Mains water reaches a machine's tank through rigid pipe. This piece is the slanting run between two bought press elbows, from the front of the water unit up to the wall behind.

The elbows' corner points are 900 mm apart. Each has a socket for 15 mm pipe, 14 mm deep, whose stop lies 12 mm from the corner. The run rises at 40° and has no bracket of its own. It sees mains pressure, up to 10 bar, and at most 7 l/min if the float valve sticks open. The water goes onto food, and the outside gets splashed and wiped. Twenty machines a year need one each.

Length comes from the stops: 900 - 2 × 12 = 876 mm, sawn square and deburred so that the edge doesn't cut the elbows' seals.

What remains open is the material and the wall. I take 316, which suits drinking water and stands chlorinated cleaners better than 304. A 1.5 mm wall leaves a 12 mm bore; at 7 l/min the water moves at 1 m/s, so pressure loss doesn't matter. Hoop stress at 10 bar is 1 × 12 / (2 × 1.5) = 4 MPa, so pressure doesn't set the wall. The wall is there for handling: the pipe hangs free over nearly 0.9 m at a height where people will grab it. It stays straight; both changes of direction are in the elbows, so no bending is needed.

CAD program (OpenSCAD, mm):

```openscad
// Riser.

$fn = 96;

pipe_d = 15;
pipe_wall = 1.5;
pipe_gap = 12;
pipe_riser = 900;

eps = 0.01;

riser_l = pipe_riser - 2 * pipe_gap;

module tube(d, wall, length) {
    difference() {
        cylinder(d = d, h = length);
        translate([0, 0, -eps])
            cylinder(d = d - 2 * wall, h = length + 2 * eps);
    }
}

tube(pipe_d, pipe_wall, riser_l);
```
